Design the arm that holds one motor of a racing quadcopter. It is the piece pilots bend, so one spare should fit all four corners.

Measure inboard from the motor's axis along the arm. Two M3 screws clamp it between flat plates at 84.5 and 95.5 mm. At 102.8 mm it meets the aircraft's centre line, and the arm on the other side; it is swept 27.1° from square to that line.

The motor has four M3 threads on a 16 mm circle, at 45° to the arm, and a foot of 10.9 mm radius. A 5.7 mm screw head in its centre must be reachable from below. The rotor is 28 mm across. Three 1.7 mm wires run inboard on top.

Thrust is 16 N upward; a crash may put 100 N on the motor, with no lasting bend. 8,000 a year, outdoors.

Bending at the outer clamp screw governs. With 12.2 mm of width, a 3.2 mm hole and 5 mm of thickness, the modulus is 37.5 mm³. A 100 N knock gives 100 x 84.5 / 37.5 = 225 MPa. 7075-T6 yields near 503 MPa, so it springs back. Thrust alone gives 36 MPa and lifts the motor by about 0.45 mm.

The moment falls toward the motor, so the arm narrows to 9.6 mm, then widens to a pad of 12 mm radius under the foot. Its tip reaches 20.8 mm past the axis, beyond the rotor, and meets a flat obstacle before the motor does if the blow comes within about 55° of the arm's line. Straight ahead lies 63° off that line: there the arm reaches only 12.1 mm from the axis, and the rotor, at 14 mm, is hit first.

The root is cut on the slant and stops 0.05 mm short of the centre line. Everything else is symmetrical, so turning the arm over makes the opposite hand. A 7 mm hole under the motor passes the screw head. The flat outline is routed from sheet in one set-up, tumbled and anodised.

The model, in FreeCAD:

```python
"""Arm. One arm serves all four corners: two are turned over. The slanted root butts on its neighbour's."""

import math
import FreeCAD as App
import Part
from FreeCAD import Vector

MOTOR_X, MOTOR_Y = 91.5, 66
POST_X, POST_Y = 16.25, 27.5  # the outer clamp screw, from the aircraft's centre like the motor
ARM_ANGLE = math.degrees(math.atan2(MOTOR_Y - POST_Y, MOTOR_X - POST_X))
ARM_REACH = math.hypot(MOTOR_X - POST_X, MOTOR_Y - POST_Y)
ROOT_PITCH = 11  # between an arm's two screws
M3_CLEAR = 3.2
ARM_T = 5
ARM_ROOT_W, ARM_NECK_W, ARM_NECK, ARM_TAPER = 12.2, 9.6, (-42, -17.5), -74
ARM_PAD_R, ARM_TIP, ARM_TIP_R = 12, 16, 4.8
ARM_EYE, ARM_EYE_D = 13.5, 5.5
ARM_BUTT_GAP = 0.05  # from the centre line
MOTOR_BOLTS, MOTOR_RELIEF = 16, 7  # 16 x 16 cross of M3, standard for 22 mm motors


def polar(radius, angle):
    return radius * math.cos(math.radians(angle)), radius * math.sin(math.radians(angle))


MOTOR_SCREWS = [polar(MOTOR_BOLTS / 2, 45 + 90 * k) for k in range(4)]


def rounded(corners):
    """The edges of an open path of (x, y, corner radius)."""
    points = [Vector(x, y, 0) for x, y, radius in corners]
    edges = []
    start = points[0]
    for i in range(1, len(points) - 1):
        corner, radius = points[i], corners[i][2]
        back = (points[i - 1] - corner).normalize()
        ahead = (points[i + 1] - corner).normalize()
        half = back.getAngle(ahead) / 2
        setback = radius / math.tan(half)
        middle = corner + (back + ahead).normalize() * (radius / math.sin(half) - radius)
        first, last = corner + back * setback, corner + ahead * setback
        edges.append(Part.LineSegment(start, first).toShape())
        edges.append(Part.Arc(first, middle, last).toShape())
        start = last
    edges.append(Part.LineSegment(start, points[-1]).toShape())
    return edges


def teardrop(x0, r0, x1, r1, opening):
    """Two circles on the x axis and their common tangents, open on the left beyond the angle opening."""
    slant = math.degrees(math.acos((r0 - r1) / (x1 - x0)))

    def on_circle(x, radius, angle):
        px, py = polar(radius, angle)
        return Vector(x + px, py, 0)

    middle = (opening + slant) / 2
    a, b = on_circle(x0, r0, slant), on_circle(x1, r1, slant)
    c, d = on_circle(x1, r1, -slant), on_circle(x0, r0, -slant)
    return [
        Part.Arc(on_circle(x0, r0, opening), on_circle(x0, r0, middle), a).toShape(),
        Part.LineSegment(a, b).toShape(),
        Part.Arc(b, Vector(x1 + r1, 0, 0), c).toShape(),
        Part.LineSegment(c, d).toShape(),
        Part.Arc(d, on_circle(x0, r0, -middle), on_circle(x0, r0, -opening)).toShape(),
    ]


butt = -(MOTOR_X - ARM_BUTT_GAP) / math.cos(math.radians(ARM_ANGLE))
slant = ARM_ROOT_W / 2 * math.tan(math.radians(ARM_ANGLE))

# The flank aims at 115 degrees on the pad and meets its circle just before that
aim = Vector(*polar(ARM_PAD_R, 115), 0)
along = (Vector(ARM_NECK[1], ARM_NECK_W / 2, 0) - aim).normalize()
join = aim - along * (2 * aim.dot(along))

flank = [(ARM_TAPER, ARM_ROOT_W / 2, 30), (ARM_NECK[0], ARM_NECK_W / 2, 30), (ARM_NECK[1], ARM_NECK_W / 2, 12), (join.x, join.y, 0)]
root = [(butt - slant, -ARM_ROOT_W / 2, 1), (butt + slant, ARM_ROOT_W / 2, 1)]
outline = rounded([(x, -y, r) for x, y, r in reversed(flank)] + root + flank)
outline += teardrop(0, ARM_PAD_R, ARM_TIP, ARM_TIP_R, math.degrees(math.atan2(join.y, join.x)))
arm = Part.Face(Part.Wire(outline)).extrude(Vector(0, 0, ARM_T))

holes = [
    Part.makeCylinder(MOTOR_RELIEF / 2, ARM_T),
    Part.makeCylinder(ARM_EYE_D / 2, ARM_T, Vector(ARM_EYE, 0, 0)),
]
for x, y in MOTOR_SCREWS + [(-ARM_REACH, 0), (-ARM_REACH - ROOT_PITCH, 0)]:
    holes.append(Part.makeCylinder(M3_CLEAR / 2, ARM_T, Vector(x, y, 0)))

result = arm.cut(holes)
Part.show(result)
```
